We need the housing between a robot's wrist and its gripper head. It encloses the gripper's motor and carries the head; 50 a year.

Zero is the wrist's mounting face. From it a round plug, 61.96 mm across, stands out 9 mm, with four radial M3 threads 5 mm up, at 0, 90, 180 and 270°. The head's rear face is at 52.5. It is 65 mm across and takes four 2.9 mm tapping screws on a 48 mm circle, at 45° to those threads. They must go in from the motor's side.

The motor is 32 mm across and 35 mm long, with a 17 mm pilot and four M3 threads on a 26 mm circle. Its 18 mm shaft must reach 13 mm past the head's rear face. A ball bearing, 28 mm outside, lies in the head against your part. It presses back with 700 N when the fingers push outwards against something.

An M8 × 1 cable socket enters at 30.5, 28° round. A camera begins 45 mm from the axis. The load is 2 kg, 200 mm out. The part is in full view.

The barrel is a cup: a tube that slips over the wrist's plug, with a floor that carries motor and head. I turn it from 6061-T6, then drill and tap it.

The floor is 5 mm thick, because an 18 mm shaft that must reach 13 mm past the head's face leaves just that. It also backs the bearing against its 700 N. The motor's screws lie under the bearing's ring, so they are countersunk and end 0.1 mm below the surface. A 17 mm hole centres the motor's pilot.

The tube is 67 mm outside with a 2.5 mm wall. Strength doesn't set this: 2 kg at 200 mm is 4 N m, or 0.5 MPa. The wall has to sink an M3 countersunk head, about 1.8 mm deep, and give the cable socket two turns of thread. The 62 mm bore leaves room beside the motor for the head's screws.

The model, in CadQuery:

```python
"""Gripper barrel. The wrist's mounting face, the brief's zero, is at z = 35.5 here, and z runs toward the head."""

import math
import cadquery as cq

EDGE = 0.4  # lead-in on turned edges
CLEAR = 3.4  # M3
SINK = 2.24 * 3 + 2 * 0.1  # ISO 10642 head, M3, 0.1 below the surface
SKIN = 2.5
TOOL_FACE = 33
ADAPTER_Z = TOOL_FACE + SKIN
BARREL_D, BARREL_WALL, BARREL_END, BARREL_FLOOR, BARREL_PLUG = 67, 2.5, 88, 5, (66, 28)  # cable socket: z, angle
GEAR_MOTOR_PCD = 26
BODY_PCD = 48
BARREL_BORE = BARREL_D - 2 * BARREL_WALL
BARREL_SCREWS = (0, 90, 180, 270)
MOTOR_FACE = BARREL_END - BARREL_FLOOR


def radial(r, z, angle):
    """A workplane that touches the barrel's side and faces outward."""
    x, y = math.cos(math.radians(angle)), math.sin(math.radians(angle))
    return cq.Workplane(cq.Plane(origin=(r * x, r * y, z), xDir=(0, 0, 1), normal=(x, y, 0)))


barrel = (
    cq.Workplane("XY", origin=(0, 0, ADAPTER_Z))
    .circle(BARREL_D / 2)
    .extrude(BARREL_END - ADAPTER_Z)
    .faces("<Z").workplane()
    .hole(BARREL_BORE, MOTOR_FACE - ADAPTER_Z)
    .faces(">Z").workplane()
    .hole(17)
)

# both ends of the centre hole, both outer rims, and the mouth of the bore
barrel = barrel.edges(cq.selectors.RadiusNthSelector(0)).chamfer(EDGE)
barrel = barrel.edges(cq.selectors.RadiusNthSelector(-1)).chamfer(EDGE)
barrel = barrel.faces("<Z").edges(cq.selectors.RadiusNthSelector(0)).chamfer(EDGE)

# adapter screws
for angle in BARREL_SCREWS:
    barrel = (
        barrel.copyWorkplane(radial(BARREL_D / 2, ADAPTER_Z + 5, angle))
        .cskHole(CLEAR, SINK, 90, BARREL_WALL + 0.5)
    )

# gear motor and body screws
end = cq.Workplane("XY", origin=(0, 0, BARREL_END))
barrel = (
    barrel.copyWorkplane(end)
    .polarArray(GEAR_MOTOR_PCD / 2, 0, 360, 4)
    .cskHole(CLEAR, SINK, 90, BARREL_FLOOR + 0.5)
    .copyWorkplane(end)
    .polarArray(BODY_PCD / 2, 45, 360, 4)
    .hole(CLEAR, BARREL_FLOOR + 0.5)
)

# cable socket, M8
result = barrel.copyWorkplane(radial(BARREL_D / 2, *BARREL_PLUG)).hole(8, BARREL_WALL + 2)
```
